Rotors on a pocket drone have two folding blades each; design the blade for those that turn anticlockwise seen from above. Datum: the blade's pivot axis, at mid-height between the hub's plates.

The plates are 1.9 mm apart, and a 2.4 mm peg joins them. The rotor's axis is 6.2 mm inward from the pivot. The upper plate is 7 mm wide with round ends, and reaches 3.5 mm outward past the pivot. The blade must fold at least 110° to either side and swing out by itself when the rotor starts. Its tip must stay within 55 mm of the rotor's axis, where the body begins.

One rotor gives 0.42 N at 8,900 rpm and takes up to 4.4 mN m. Blades strike walls, fingers and grass, and should bend before they break. Yearly need: 1,200,000.

Polypropylene bends in a strike and springs back, and it moulds well in thin sections, so the blade is a single PP moulding.

It reaches 47.8 mm from the pivot, or about 54 mm from the rotor's axis. Seen from above, the chord is widest, 13.9 mm, at 13.5 mm out, and narrows to 7 mm at the tip. The pitch falls from about 18° to 9°, because the tip moves faster. The section has a round nose and thins to 0.25 mm at the trailing edge.

The eye is 6.2 mm across and 1.7 mm thick, which leaves 0.2 mm between the plates; its hole is 2.6 mm. A blade of about 0.43 g, centred 26 mm from the rotor's axis, pulls with 0.00043 x 0.026 x 932² = 10 N at full speed. Over 6.1 mm² of eye that is 1.6 MPa. The same pull swings the blade straight.

A raised rim at the root starts 5.15 mm from the pivot and meets the upper plate after 114.5° of folding.

The model, in FreeCAD:

```python
"""Anticlockwise blade."""

import math
import FreeCAD as App
import Part
from FreeCAD import Vector

DRAFT = 1.0
PEG_D = 2.4
BLADE_EYE, BLADE_ROOT_T = 3.1, 1.7
BLADE_ROWS = [(1.5, 2.4, -2.4, 0, 0, 0, 1.3), (4, 3.5, -3.5, 0.1, -0.3, 0.1, 1.2), (7, 5.3, -5.1, 0.7, -1.7, 0.6, 1.1),
              (10, 6, -6.9, 1, -2.9, 0.9, 1.05), (13.5, 6, -7.9, 1.1, -3.4, 1, 1),
              (18, 5.7, -7.5, 1.1, -3.1, 0.95, 0.95), (25, 5.2, -6.5, 0.9, -2.4, 0.8, 0.9),
              (35, 4.4, -5.1, 0.5, -1.6, 0.55, 0.85), (48, 3.4, -3.6, 0, -1.1, 0.3, 0.85)]
AEROFOIL = [(0, 0), (0.02, 0.45), (0.1, 0.88), (0.35, 1), (0.7, 1), (0.87, 0.92)]
TRAILING_EDGE, BLADE_SECTIONS = 0.25, 19
RIM_X0, RIM_X1, RIM_HALF, RIM_Z, RIM_W, RIM_H = 5.15, 11.6, 3.5, 1.6, 0.9, 0.4  # the raised rim at a blade's root


def tan(degrees):
    return math.tan(math.radians(degrees))


def outline(corners, z=0, inset=0):
    """A wire at height z through corners (x, y, radius), moved in by inset."""
    if sum(a[0] * b[1] - a[1] * b[0] for a, b in zip(corners, corners[1:] + corners[:1])) < 0:
        corners = corners[::-1]
    points, edges, ends = [Vector(c[0], c[1], z) for c in corners], [], []
    for k, corner in enumerate(corners):
        a = (points[k] - points[k - 1]).normalize()
        b = (points[(k + 1) % len(points)] - points[k]).normalize()
        turn, inward = math.atan2(a.cross(b).z, a.dot(b)), Vector(0, 0, 1).cross(a + b).normalize()
        tip, way = points[k] + inward * (inset / math.cos(turn / 2)), math.copysign(1, turn)
        r = max(corner[2] - way * inset, 0.2) if len(corner) > 2 and corner[2] else 0
        run = r * math.tan(abs(turn) / 2)
        ends.append((tip - a * run, tip + inward * (way * r * (1 / math.cos(turn / 2) - 1)), tip + b * run) if r else (tip,))
    for here, following in zip(ends, ends[1:] + ends[:1]):
        if len(here) > 1:
            edges.append(Part.Arc(*here).toShape())
        edges.append(Part.LineSegment(here[-1], following[0]).toShape())
    return Part.Wire(edges)


def prism(corners, root, tip, inset=0, draft=DRAFT):
    """A pad or pocket with that outline at height root; toward tip it narrows by the draft."""
    wires = [outline(corners, root, inset), outline(corners, tip, inset + abs(tip - root) * tan(draft))]
    return Part.makeLoft(wires, True, True)


BLADE_RIM = [(RIM_X0, -RIM_HALF, 0.6), (RIM_X1 - 3, -RIM_HALF + 0.2, 3.5), (RIM_X1, 0, 1.8), (RIM_X1 - 3, RIM_HALF - 0.2, 3.5), (RIM_X0, RIM_HALF, 0.6)]


def evenly(rows, count):
    """Rows at even steps along the first column, on curves that never overshoot the given ones."""
    rates = [[(v - u) / (b[0] - a[0]) for u, v in zip(a, b)] for a, b in zip(rows, rows[1:])]
    slopes = [rates[0], *([2 * p * q / (p + q) if p * q > 0 else 0 for p, q in zip(a, b)] for a, b in zip(rates, rates[1:])), rates[-1]]
    for i in range(count):
        x = rows[0][0] + i * (rows[-1][0] - rows[0][0]) / (count - 1)
        k = min(sum(row[0] <= x for row in rows), len(rows) - 1) - 1
        h = rows[k + 1][0] - rows[k][0]
        t = (x - rows[k][0]) / h
        yield [(1 + 2 * t) * (1 - t) ** 2 * a + t * (1 - t) ** 2 * h * p + t * t * (3 - 2 * t) * b + t * t * (t - 1) * h * q
               for a, b, p, q in zip(rows[k], rows[k + 1], slopes[k], slopes[k + 1])]


def blade_line(row, face):
    """Points from the leading to the trailing edge, on the upper face (1), the camber line (0) or the lower face (-1)."""
    x, lead, trail, high, low, camber, thick = row
    return [Vector(x, lead + (trail - lead) * t, high + (low - high) * t + 4 * camber * t * (1 - t) + face * share * thick / 2)
            for t, share in (*AEROFOIL, (1, TRAILING_EDGE / thick))]


def blade_section(row):
    """One curve from the trailing edge over the back, round the nose and home under the blade."""
    points, steps = blade_line(row, 1)[::-1] + blade_line(row, -1)[1:], [*(math.sqrt(t) for t, _ in AEROFOIL), 1.0]
    skin = Part.BSplineCurve()
    skin.interpolate(Points=points, Parameters=[-u for u in steps[::-1]] + steps[1:])
    return Part.Wire([skin.toShape(), Part.LineSegment(points[-1], points[0]).toShape()])


def under_camber():
    """All that lies under the blade's camber surface, which runs on level beyond its edges and ends."""
    rows = list(evenly(BLADE_ROWS, BLADE_SECTIONS))
    wires = []
    for row in ([-20, *rows[0][1:]], *rows, [rows[-1][0] + 20, *rows[-1][1:]]):
        x, line = row[0], blade_line(row, 0)
        start = Vector(x, 30, -30)
        wires.append(Part.makePolygon([start, Vector(x, 30, line[0].z), *line, Vector(x, -30, line[-1].z), Vector(x, -30, -30), start]))
    return Part.makeLoft(wires, True, True)


def make_anticlockwise_blade():
    tip, flat = BLADE_ROWS[-1], BLADE_ROOT_T / 2
    blade = Part.makeLoft([blade_section(row) for row in evenly(BLADE_ROWS, BLADE_SECTIONS)], True, False, False, 8)
    blade = blade.common(prism([(-5, -20), (tip[0] - 0.2, tip[2] - 0.1, 1.8), (tip[0] - 0.2, tip[1] + 0.1, 1.8), (-5, 18)], -6, 6, draft=0))  # rounds the tip
    blade = blade.fuse(Part.makeCylinder(BLADE_EYE, 2 * flat, Vector(0, 0, -flat)))
    # the root's flat land, and on it a rim that is open toward the hub, whose upper plate stops it
    shield = prism([(1.2, -2.3), (RIM_X0 + 1, 0.2 - RIM_HALF), (RIM_X0 + 1, RIM_HALF - 0.2), (1.2, 2.3)], -3, flat - 0.05, draft=0)
    shield = shield.fuse(prism(BLADE_RIM, -3, RIM_Z, draft=DRAFT)).removeSplitter()
    shield = shield.cut(under_camber())
    blade = blade.fuse(shield).removeSplitter()
    blade = blade.cut(prism([(x - 1.2 * (x == RIM_X0), y, r) for x, y, r in BLADE_RIM], RIM_Z + 0.1, RIM_Z - RIM_H, RIM_W, draft=5))
    blade = blade.cut(Part.makeCylinder((PEG_D + 0.2) / 2, 2, Vector(0, 0, -1)))
    return blade.removeSplitter()


result = make_anticlockwise_blade()
Part.show(result)
```
